The left of two arm gears has no reducer under it and needs a hub to run on. The same piece must also signal and limit the arm's swing.

Measure from the gear's axis and lower face, in mm:
- Gear: bore 32, sixteen 5.5 holes on a circle of 100, one of them in line with the keyway, through a web 12 thick.
- Fixed post with two bearings 6008 (40 × 68 × 15), stacked from 11 to 41 below. The post ends level with the upper one.
- Two buffers of diameter 34, at radius 96 and 23 below. They are placed to meet flat faces 12 either side of a radial line, 72° anticlockwise from the gear's keyway, seen from above.
- Inductive switches M8 at radius 120, with their faces 42 below. They sense all metals, aluminium too, at 2.

The teeth push the gear sideways with 1.7 kN at peak. A runaway arm hits a buffer with an estimated 6 kN. One per carriage, 24 a year, for a clean room.

Hub and arm are one piece, which leaves a single joint between the gear and its stops. It is milled from 6061 plate, with the bearing seat bored, and anodised.

The hub is 110 mm across and 41 mm high. Both bearings press into a seat 30 mm deep. Above it a relief of 60 mm diameter, 2 deep, keeps the roof off the standing post and inner rings. A spigot 2 mm high centres the gear, and sixteen M5 threads hold it, set so that the arm lies at 72° from the keyway.

The arm is 24 mm wide, to suit the buffers, and as high as the hub. Where it leaves the hub's fillets, 6 kN × 35 mm bends it with 210,000 / (41 × 24² / 6) = 53 N/mm², far below yield. The buffer pushes at a level between the two bearings' centres, so a hit does not tip the hub.

The arm reaches to radius 126 to cover the switches, which it passes at 1 mm.

CAD program (OpenSCAD, mm):

```openscad
// Reach striker.

$fn = 192;
eps = 0.01;

// M5 gear screws
PITCH = 0.8;
TAP_DRILL = 4.2;
SCREW_D = 5;
SCREW_L = 20;
SCREW_COUNT = 16;
SCREW_CIRCLE = 100;

STRIKER_W = 24;
GEAR_BEARING = [40, 68, 15];
SEAT_PRESS = 0.012;
PILOT_PLAY = 0.02;
SHOULDER_END = 32;
GEAR_WEB = 12;
REACH_OUTPUT_D = 110;
HUB_H = 41;
HUB_RELIEF = [60, 2];
REACH_STRIKER_L = 126;
REACH_STRIKER_ANGLE = 72;

CORNER_R = 2;
ARM_FILLET = 10;
LEAD_IN = 0.5;

seat = GEAR_BEARING[1] - SEAT_PRESS;
roof = 2 * GEAR_BEARING[2] - HUB_H;

module plan() {
    // Fillets where the arm meets the hub
    offset(r = -ARM_FILLET) offset(delta = ARM_FILLET) {
        circle(d = REACH_OUTPUT_D);
        offset(r = CORNER_R)
            translate([CORNER_R, CORNER_R - STRIKER_W / 2])
                square([REACH_STRIKER_L - 2 * CORNER_R, STRIKER_W - 2 * CORNER_R]);
    }
}

// Bearing seat with its lead-in, and the relief above it
module bearing_bore() {
    r = seat / 2;
    relief = HUB_RELIEF[0] / 2;
    rotate_extrude()
        polygon([
            [0, -HUB_H - eps],
            [r + LEAD_IN + eps, -HUB_H - eps],
            [r, -HUB_H + LEAD_IN],
            [r, roof],
            [relief, roof],
            [relief, roof + HUB_RELIEF[1]],
            [0, roof + HUB_RELIEF[1]]
        ]);
}

// Blind tapped hole, with the tap drill's run-on; the screw's head bears at z = 0
module tap(d, length, grip) {
    r = d / 2;
    core = TAP_DRILL / 2;
    top = 1 - grip;
    thread = length + ceil(1.5 * PITCH);
    drilled = thread + ceil(2 * PITCH);
    rotate_extrude($fn = 96)
        polygon([
            [0, top], [r, top], [r, -thread],
            [core, -thread], [core, -drilled], [0, -drilled]
        ]);
}

// Its hub carries the left gear; its arm trips the switches of the reach and meets the buffers.
module reach_striker() {
    difference() {
        union() {
            translate([0, 0, -HUB_H])
                linear_extrude(height = HUB_H)
                    plan();
            translate([0, 0, -eps])
                cylinder(d = SHOULDER_END - PILOT_PLAY, h = 2 + eps);
        }
        bearing_bore();
        for (k = [0 : SCREW_COUNT - 1])
            rotate([0, 0, 360 * k / SCREW_COUNT - REACH_STRIKER_ANGLE])
                translate([SCREW_CIRCLE / 2, 0, GEAR_WEB])
                    tap(SCREW_D, SCREW_L, GEAR_WEB);
    }
}

reach_striker();
```
